- Closes one end of a twin-cylinder air actuator and holds its two adjustable end stops.
- Datum: joint face, x across from the middle, y up from the base. The housing's end is 65 × 37.
- Cylinders Ø18 at (±15, 16). Air passages in the housing at (±25.5, 28.5), each to be joined to the cylinder on its own side.
- A 2 mm gasket, squeezed to 1.6, rings the cylinders at Ø22.4 and the passages at Ø7. A tie 3.2 wide joins its two rings at y = 16.
- Stop bolts M10 × 1 at (±13.75, 16), each pushed outward with up to 509 N, sealed by Ø16 washers outside.
- M5 air connections, usable from the end or from either side.
- M4 socket screws at (±10.5, 33) and (±24, 4), Ø3 pins at (±19.5, 33). Ø4 switches slide through from outside at x = ±30, y = 10 and 22.
- Air to 1.0 MPa; 6,000 a year.

This shape is mostly pockets and channels, and 6,000 a year pays for a die, so it is die-cast in A380. Only the joint face, holes, threads and port seats are machined.

The cap is 12 mm thick. That gives about 9 mm of engaged M10 × 1 thread: 509 N over π × 10 × 9 mm is under 2 MPa.

The gasket seat is cast 1.6 deep. From it a channel 3.4 wide runs from each passage toward its cylinder, down to 4.5. The M5 end port is drilled 7.8 deep and breaks into that channel, and the side port meets the end port's drilling, so there are no further holes to plug than the ports not in use. Every port has a spot-faced seat.

Crescents 6.5 deep round the stop bosses and a pocket in the middle even out the walls. The screw heads sit in open notches 5 deep, and the switch grooves run on through the sides. The outside has 1.5° of draft.

The model, in FreeCAD:

```python
"""Stop cap."""

import math
import FreeCAD as App
import Part
from FreeCAD import Vector

BODY_W = 65
BODY_H = 37
SWITCH_ZS, SWITCH_Y = (10, 22), 30
SWITCH_D = 4.2
BORE_Y = 15
BORE_Z = 16
PORT_Y, PORT_Z = 25.5, 28.5  # end ports
EDGE = 0.3
TAP_DRILL = {4: 3.3, 5: 4.2, 6: 5}
DRILL_POINT = 140
M5 = 5
M4_CLEAR = 4.5
PIN_D = 3
PIN_EASY = 3.03
PIN_DRILL, PIN_REAM_DEPTH, PIN_DRILL_DEPTH = 2.8, 3.4, 4
CAP_T, CAP_INSET, CAP_CORNER, CAP_EDGE_R = 12, 0.2, 1, 0.8
CAP_STOCK, DRAFT_OUT, DRAFT_IN, DRAFT_SHALLOW = 0.6, 1.5, 5, 10
TOP_SCREW, LOW_SCREW, CAP_PIN = (10.5, 33), (24, 4), (19.5, 33)
NOTCH_W, NOTCH_DEPTH = 8.5, 5
TOP_POCKET, TOP_POCKET_W, TOP_POCKET_H = (18.5, 32), 5, 6.5  # in the stop cap's end face
LOW_PANEL_W, LOW_PANEL_H, PANEL_DEPTH = 10, 14.5, 1
CORING_WALL, CORING_RIM, CORING_DEPTH, CORING_R, FLOOR_R = 2, 1.9, 8.5, 1.5, 0.6
CRESCENT_Y, CRESCENT_R, CRESCENT_W, CRESCENT_ARC, CRESCENT_DEPTH = 14.5, 7.8, 2.8, 200, 6.5  # coring round the bolts' bosses
PORT_THREAD_DEPTH, PORT_DRILL_DEPTH, PORT_SINK_D = 6.2, 7.8, 5.2  # M5 ports to ISO 16030: 4.6 of full thread and the tap's lead
PORT_FACE_D, PORT_FACE_DEPTH = 8.5, 0.2  # seats for the fittings' gaskets
SIDE_PORT_Z, SIDE_FACE_D, SIDE_FACE_DEPTH = 29.5, 9, 0.4
GASKET_FITTED = 1.6
GASKET_WEB = 1.8
TIE_W = 3.2
GASKET_BORE_D = 18.8
CHANNEL_W = 3.4
BLEND_R = 1
CAST_SEAT_PLAY = 0.4
LINK_DEPTH, LINK_END = 4.5, 7.5  # channel from a port to its bore
BOLT_Y = 13.75
BOLT_D = 10
SIDE_Y = BODY_W / 2
SIDES = (1, -1)


def pair(x, y):
    return [(side * x, y) for side in SIDES]


BORES, PORTS, BOLTS = pair(BORE_Y, BORE_Z), pair(PORT_Y, PORT_Z), pair(BOLT_Y, BORE_Z)
CAP_SCREWS, CAP_PINS = pair(*TOP_SCREW) + pair(*LOW_SCREW), pair(*CAP_PIN)
SIDE_PORTS = [App.Placement(Vector(side * (SIDE_Y - SIDE_FACE_DEPTH), SIDE_PORT_Z, CAP_T / 2),
                            App.Rotation(Vector(0, 0, 1), Vector(side, 0, 0))) for side in SIDES]


def toward_bore(side, height):
    """The point at that height on the line from a port through the middle of its bore."""
    return side * (BORE_Y + (PORT_Y - BORE_Y) * (height - BORE_Z) / (PORT_Z - BORE_Z)), height


LINKS = [[(side * PORT_Y, PORT_Z), toward_bore(side, BORE_Z + LINK_END * math.sin(math.atan2(PORT_Z - BORE_Z, PORT_Y - BORE_Y)))] for side in SIDES]


def drilled(d, depth, drill_d, drill_depth, sink_d):
    """A blind tapped or reamed hole under z = 0: countersink, finished length, the rest of the drilling and its point."""
    point = drill_d / 2 / math.tan(math.radians(DRILL_POINT / 2))
    section = [(0, 0), (sink_d / 2, 0), (d / 2, (d - sink_d) / 2), (d / 2, -depth), (drill_d / 2, -depth),
               (drill_d / 2, -drill_depth), (0, -drill_depth - point), (0, 0)]
    face = Part.Face(Part.makePolygon([Vector(x, 0, z) for x, z in section]))
    return face.revolve(Vector(0, 0, 0), Vector(0, 0, 1), 360)


def air_port():
    return drilled(M5, PORT_THREAD_DEPTH, TAP_DRILL[M5], PORT_DRILL_DEPTH, PORT_SINK_D)


def pin_hole(d):
    return drilled(d, PIN_REAM_DEPTH, PIN_DRILL, PIN_DRILL_DEPTH, PIN_D + 2 * EDGE)


def polar(centre, radius, angle):
    return (centre[0] + radius * math.cos(math.radians(angle)),
            centre[1] + radius * math.sin(math.radians(angle)))


# A profile is a list of arcs (x, y, radius, start angle, end angle), anticlockwise
# round the profile and joined by tangent lines; inside corners run clockwise.

def outline(arcs, z, inset=0.0):
    """The closed wire of a profile at height z, moved inwards by the inset."""
    pieces = []
    for x, y, radius, start, end in arcs:
        r = radius - inset if end > start else radius + inset
        pieces.append([Vector(*polar((x, y), r, angle), z) for angle in (start, (start + end) / 2, end)])
    edges = []
    for piece, following in zip(pieces, pieces[1:] + pieces[:1]):
        edges.append(Part.Arc(*piece).toShape())
        if piece[2].distanceToPoint(following[0]) > 1e-5:
            edges.append(Part.LineSegment(piece[2], following[0]).toShape())
    return Part.Wire(edges)


def mirrored(arcs):
    """The profile on the other side of x = 0."""
    return [(-x, y, r, 180 - end, 180 - start) for x, y, r, start, end in reversed(arcs)]


def slot(a, b, width):
    """A strip with round ends about a and b."""
    way = math.degrees(math.atan2(b[1] - a[1], b[0] - a[0]))
    return [(*b, width / 2, way - 90, way + 90), (*a, width / 2, way + 90, way + 270)]


def rounded_rectangle(x, y, w, h, r):
    dx, dy = w / 2 - r, h / 2 - r
    return [(x + dx, y - dy, r, -90, 0), (x + dx, y + dy, r, 0, 90),
            (x - dx, y + dy, r, 90, 180), (x - dx, y - dy, r, 180, 270)]


def drafted(arcs, start, end, taper):
    """The profile drawn from one height to another, narrowing on the way."""
    inset = abs(end - start) * math.tan(math.radians(taper))
    return Part.makeLoft([outline(arcs, start), outline(arcs, end, inset)], True, True)


def edges_at(shape, z):
    return [e for e in shape.Edges if abs(e.CenterOfMass.z - z) < 1e-3]


def pocket(arcs, start, floor):
    """The die steel of a cast pocket, drafted and rounded at its floor."""
    steel = drafted(arcs, start, floor, DRAFT_IN)
    return steel.makeFillet(FLOOR_R, edges_at(steel, floor))


def gasket_outline(grow=0.0):
    """Two tied rings round the bores, each with an ear round its passage."""
    ring, ear = GASKET_BORE_D / 2 + GASKET_WEB + grow, CHANNEL_W / 2 + GASKET_WEB + grow
    tie, blend = TIE_W / 2 + grow, 2 * BLEND_R - grow
    bore, port = BORES[0], PORTS[0]
    way = math.degrees(math.atan2(PORT_Z - BORE_Z, PORT_Y - BORE_Y))
    # Angles at the bore between the middle of the ear or tie and the centres of its blends
    reach = ring + blend
    at_ear = math.degrees(math.asin((ear + blend) / reach))
    at_tie = math.degrees(math.asin((tie + blend) / reach))
    half = [
        (*polar(bore, reach, at_tie - 180), blend, 90, at_tie),
        (*bore, ring, at_tie - 180, way - at_ear),
        (*polar(bore, reach, way - at_ear), blend, way - at_ear + 180, way + 90),
        (*port, ear, way - 90, way + 90),
        (*polar(bore, reach, way + at_ear), blend, way - 90, way + at_ear - 180),
        (*bore, ring, way + at_ear, 180 - at_tie),
        (*polar(bore, reach, 180 - at_tie), blend, -at_tie, -90),
    ]
    return half + mirrored(half)


def cap_blank():
    """The outer form as cast, with stock on the joint face."""
    form = rounded_rectangle(0, BODY_H / 2, BODY_W, BODY_H - 2 * CAP_INSET, CAP_CORNER + CAP_EDGE_R)
    blank = drafted(form, -CAP_STOCK, CAP_T, DRAFT_OUT)
    blank = blank.makeFillet(CAP_EDGE_R, edges_at(blank, CAP_T))
    # The switch grooves run on through the cap
    width = SWITCH_D + 2 * CAP_T * math.tan(math.radians(DRAFT_OUT))
    for side in SIDES:
        for z in SWITCH_ZS:
            groove = slot((side * SWITCH_Y, z), (side * (SIDE_Y + SWITCH_D), z), width)
            blank = blank.cut(drafted(groove, CAP_T, -CAP_STOCK, DRAFT_OUT))
    # Open notches for the screw heads
    for x, y in CAP_SCREWS:
        notch = slot((x, y), (x, y + math.copysign(NOTCH_W, y - BORE_Z)), NOTCH_W)
        blank = blank.cut(drafted(notch, CAP_T, CAP_T - NOTCH_DEPTH, DRAFT_IN))
    return blank


def coring():
    """A pocket that evens out the walls, between the upper screws and clear of the gasket's rings; it crosses the tie's seat."""
    rim = GASKET_BORE_D / 2 + GASKET_WEB + CORING_RIM
    x = TOP_SCREW[0] - CORING_WALL - M4_CLEAR / 2 - CORING_R
    low = CAP_INSET + CORING_WALL + CORING_R
    dy = math.sqrt((rim + CORING_R) ** 2 - (BORE_Y - x) ** 2)
    angle = math.degrees(math.atan2(dy, BORE_Y - x))
    half = [
        (x, low, CORING_R, -90, 0),
        (x, BORE_Z - dy, CORING_R, 0, angle),
        (BORE_Y, BORE_Z, rim, 180 + angle, 180 - angle),
        (x, BORE_Z + dy, CORING_R, -angle, 0),
        (x, BODY_H - low, CORING_R, 0, 90),
    ]
    return half + mirrored(half)


def crescent():
    centre, half = (CRESCENT_Y, BORE_Z), CRESCENT_ARC / 2
    return [
        (*centre, CRESCENT_R + CRESCENT_W / 2, -half, half),
        (*polar(centre, CRESCENT_R, half), CRESCENT_W / 2, half, half + 180),
        (*centre, CRESCENT_R - CRESCENT_W / 2, half, -half),
        (*polar(centre, CRESCENT_R, -half), CRESCENT_W / 2, 180 - half, 360 - half),
    ]


def cast_stop_cap():
    """The casting, with its gasket seat, air channels and coring."""
    cap = cap_blank()
    # Gasket seat, the channel from each port to its bore, and coring
    cap = cap.cut(pocket(gasket_outline(CAST_SEAT_PLAY), -CAP_STOCK, GASKET_FITTED))
    for a, b in LINKS:
        cap = cap.cut(pocket(slot(a, b, CHANNEL_W), GASKET_FITTED, LINK_DEPTH))
    for arcs in (crescent(), mirrored(crescent())):
        cap = cap.cut(pocket(arcs, GASKET_FITTED, CRESCENT_DEPTH))
    cap = cap.cut(pocket(coring(), -CAP_STOCK, CORING_DEPTH))
    # Two pockets and a sunk panel in the end face
    for x, y in pair(*TOP_POCKET):
        top_pocket = rounded_rectangle(x, y, TOP_POCKET_W, TOP_POCKET_H, CORING_R)
        cap = cap.cut(pocket(top_pocket, CAP_T, CAP_T - NOTCH_DEPTH))
    panel = rounded_rectangle(0, 0, LOW_PANEL_W, 2 * LOW_PANEL_H, CAP_EDGE_R)
    return cap.cut(drafted(panel, CAP_T, CAP_T - PANEL_DEPTH, DRAFT_SHALLOW))


def faced_cap(casting):
    """A cap's casting with its joint face, screw holes and pin holes."""
    cap = casting.cut(Part.makeBox(2 * BODY_W, 2 * BODY_H, CAP_T, Vector(-BODY_W, -BODY_H / 2, -CAP_T)))
    for x, y in CAP_SCREWS:
        cap = cap.cut(Part.makeCylinder(M4_CLEAR / 2, CAP_T + 2, Vector(x, y, -1)))
    for x, y in CAP_PINS:
        hole = pin_hole(PIN_EASY)
        hole.Placement = App.Placement(Vector(x, y, 0), App.Rotation(Vector(1, 0, 0), 180))
        cap = cap.cut(hole)
    return cap


cap = faced_cap(cast_stop_cap())
for x, y in BOLTS:
    cap = cap.cut(Part.makeCylinder(BOLT_D / 2, CAP_T + 2, Vector(x, y, -1)))
    cap = cap.cut(Part.makeCone(BOLT_D / 2 - EDGE, BOLT_D / 2 + EDGE, 2 * EDGE, Vector(x, y, CAP_T - 2 * EDGE)))

# M5 x 0.8 air ports in the end face and in both sides
for x, y in PORTS:
    at = Vector(x, y, CAP_T - PORT_FACE_DEPTH)
    cap = cap.cut(Part.makeCylinder(PORT_FACE_D / 2, PORT_FACE_DEPTH, at))
    cap = cap.cut(air_port().translated(at))
for place in SIDE_PORTS:
    for tool in (Part.makeCylinder(SIDE_FACE_D / 2, SIDE_FACE_DEPTH), air_port()):
        tool.Placement = place
        cap = cap.cut(tool)

result = cap.removeSplitter()
Part.show(result)
```
